Design the back of a joint drive. It houses the driver board and also carries load, since some drives hang from it: up to 7.3 N m of torque and about 6.5 N m of bending. We build 12,000 a year, for indoor use.

The datum is the seam with the drive's case, which is 56 mm outside and 47 mm in the bore, with four M2 threads on a 25.4 mm radius at 45°. The board is 44 mm across, lies at the seam, and has four 3.2 mm holes on a 19 mm radius at 45°. Its sockets and wires reach 5.4 mm behind the seam.

One plug, 10.5 mm wide and reaching 4.5 mm behind the seam, enters from the side at 180°. Another is pushed in by finger from behind. Wires arrive from the case on a 25.75 mm radius, at 82.5, 90, 97.5 and -75°. The link behind centres on a 26 mm spigot and uses four M3 screws in line with the board's.

The lid centres two neighbours on one axis, so it is turned from 6061-T6 bar; the board's room and the windows are milled. It is 9 mm deep: 6 mm of room, which clears the wires by 0.6 mm, and a 3 mm floor.

Four bosses rise to the seam and carry the board. Each has an M3 thread right through, so the board's screw enters from the front and the link's from behind. The 26 mm hole in the floor centres the link and lets a finger reach the inner plug.

Side windows 15 mm wide and 5 mm deep leave the plug 2.25 mm on each side. They are cut straight across, so both sides open in one pass. Notches in the rim lead the wires round the board.

The four M2 heads lie in 2.2 mm deep wells. Bending of 6.5 N m pulls the most loaded screw with about 80 N.

The part in build123d (millimetres):

```python
"""Lid."""

from functools import cache
from math import atan2, degrees, hypot, radians, sin, tan
from typing import NamedTuple
from build123d import *

SLIP = 0.02  # off a spigot's radius
EDGE = 0.3
PITCH = {2: 0.4, 2.5: 0.45, 3: 0.5, 4: 0.7, 12: 1}  # ISO metric
CLEAR = {2: 2.4, 2.5: 2.9, 3: 3.4, 4: 4.5}
MODULE_R = 28
ROOM_R = 23.5
LID_DEPTH, LID_FLOOR, LID_SPIGOT = 9, 3, 1
LID_ROOM_R, LID_BOSS_R, LID_PILOT_R = 22.3, 3.5, 13  # a finger reaches the inner sockets through the pilot
LID_MOUNT_R, LID_SCREW_R = 19, 25.4
WINDOW = (15, 5)
LEAD_R, LEAD_WAY = 25.75, 2.5  # the leads pass the rotor inside the case's wall, in holes of this size
PHASE_ANGLE = 90
PHASE_PITCH = 7.5
SIGNAL_ANGLE = -75
UP, DOWN = (0, 0, 1), (0, 0, -1)


def around(r, count, start=0):
    return [polar(r, start + k * 360 / count) for k in range(count)]


def broken(profile):
    """The corners of an outline; a third number chamfers that corner."""
    points = []
    for before, (r, z, *size), after in zip([profile[-1], *profile], profile, [*profile[1:], profile[0]]):
        if not size:
            points.append((r, z))
        for other in (before, after) if size else ():
            step = size[0] / hypot(other[0] - r, other[1] - z)
            points.append((r + (other[0] - r) * step, z + (other[1] - z) * step))
    return points


def outline(points):
    """A face within these corners, which looks up whichever way round they run."""
    turn = sum(a[0] * b[1] - b[0] * a[1] for a, b in zip(points, [*points[1:], points[0]]))
    return Face(Wire.make_polygon(points if turn > 0 else points[::-1]))


def turned(profile, mode=Mode.ADD):
    """Revolves (radius, z) corners about Z."""
    return revolve(Plane.XZ * outline(broken(profile)), Axis.Z, mode=mode)


def band(inner, outer, low, high):
    return [(inner, low), (outer, low), (outer, high), (inner, high)]


def raised(face, low, high, taper=0, mode=Mode.ADD):
    """Extrudes a sketch from one height to another; a taper narrows it on the way."""
    prism = Solid.extrude(Pos(0, 0, low) * face, (0, 0, high - low))
    if taper:
        sides = [f for f in prism.faces() if f.bounding_box().size.Z > 0.01]
        prism = prism.draft(sides, Plane((0, 0, low), z_dir=(0, 0, high - low)), taper)
    return add(prism, mode=mode)


def sunk(face, high, low, taper=0, mode=Mode.SUBTRACT):
    """A pocket from above; a taper narrows it toward its floor."""
    return raised(face, high, low, taper, mode)


def rounded(points, radius):
    face = outline(points)
    return face.fillet_2d(radius, face.vertices())


def slot(start, end, width):
    length, angle = hypot(end[0] - start[0], end[1] - start[1]), degrees(atan2(end[1] - start[1], end[0] - start[0]))
    with BuildSketch() as shape, Locations(((start[0] + end[0]) / 2, (start[1] + end[1]) / 2)):
        SlotCenterToCenter(length, width, rotation=angle)
    return shape.face()


class Bore(NamedTuple):
    """A drilled hole: its mouth, its way into the metal, and what follows the drill."""

    at: tuple
    along: tuple
    d: float
    depth: float
    blind: bool = False
    tap: float = 0
    thread: float = 0
    sink: float = 0
    reamed: bool = False
    flat: bool = False

    @property
    def place(self):
        return Location(Plane(self.at, z_dir=-Vector(self.along)))


def on_face(points, z, along=DOWN):
    return [((x, y, z), along) for x, y in points]


def plain(spots, d, depth, **more):
    return [Bore(at, along, d, depth, **more) for at, along in spots]


def tapped(spots, size, thread, through=False, spare=4):
    """Spare: the pitches that are drilled beyond a blind thread."""
    depth = thread if through else thread + spare * PITCH[size]
    return plain(spots, size - PITCH[size], depth, blind=not through, tap=size, thread=thread)


def drill(holes):
    cutters = []
    for h in holes:
        r = h.d / 2
        side = [(h.tap / 2, 0), (h.tap / 2, -h.thread)] if h.tap else [(h.sink / 2, 0), (r, r - h.sink / 2)] if h.sink else [(r, 0)]
        if not h.tap or h.blind:
            side += [(r, -h.thread)] * bool(h.tap) + [(r, -h.depth)]
        point = r * tan(radians(31)) * (h.blind and not h.flat)
        cutters.append(h.place * Solid.revolve(Plane.XZ * outline([(0, 0), *side, (0, -h.depth - point)]), 360, Axis.Z))
    add(cutters, mode=Mode.SUBTRACT)


LID_POINTS, LID_MOUNT_POINTS = around(LID_SCREW_R, 4, 45), around(LID_MOUNT_R, 4, 45)
LID_INSIDE = LID_FLOOR - LID_DEPTH
LID_PROFILE = [(LID_PILOT_R, -LID_DEPTH, EDGE), (MODULE_R, -LID_DEPTH, EDGE), (MODULE_R, 0, EDGE), (ROOM_R - SLIP, 0), (ROOM_R - SLIP, LID_SPIGOT, EDGE), (LID_ROOM_R, LID_SPIGOT), (LID_ROOM_R, 0), (LID_PILOT_R, 0)]
LID_SEAT = 2.2 - LID_DEPTH
LID_SCREW_HOLES = plain(on_face(LID_POINTS, LID_SEAT, UP), CLEAR[2], -LID_SEAT)
LID_HOLES = plain(on_face(LID_POINTS, -LID_DEPTH, UP), 4.2, LID_DEPTH + LID_SEAT, blind=True, flat=True) + LID_SCREW_HOLES + tapped(on_face(LID_MOUNT_POINTS, -LID_DEPTH, UP), 3, LID_DEPTH, through=True)


@cache
def lid_room():
    """The board's room, which leaves four bosses."""
    with BuildSketch() as room:
        Circle(LID_ROOM_R)
        with PolarLocations(LID_MOUNT_R + 3, 4, 45):
            SlotCenterToCenter(6, 2 * LID_BOSS_R, mode=Mode.SUBTRACT)
        fillet([v for v in room.vertices() if abs(hypot(v.X, v.Y) - LID_ROOM_R) < 1e-3 and abs(v.Y) > 1], 2.2)
    return room.face()


def lead_notches():
    """They take the leads from the case's holes round the board's rim."""
    reach, half = LEAD_R + LEAD_WAY / 2, LEAD_R * sin(radians(PHASE_PITCH)) + LEAD_WAY / 2 + EDGE
    phases = rounded(band(LID_ROOM_R - 4, reach, -half, half), 1.6)
    return [Rot(0, 0, PHASE_ANGLE) * phases, Rot(0, 0, SIGNAL_ANGLE) * slot((LID_ROOM_R - 3, 0), (reach - 1.7, 0), 3.4)]


def lid_windows():
    return outline(band(-2 * MODULE_R, 2 * MODULE_R, -WINDOW[0] / 2, WINDOW[0] / 2))


profile = LID_PROFILE
windows = lid_windows()
holes = LID_HOLES

with BuildPart() as lid:
    turned(profile)
    sunk(lid_room(), 0, LID_INSIDE)
    for opening in (windows, *lead_notches()):
        sunk(opening, LID_SPIGOT, -WINDOW[1])
    drill(holes)

result = lid.part
```
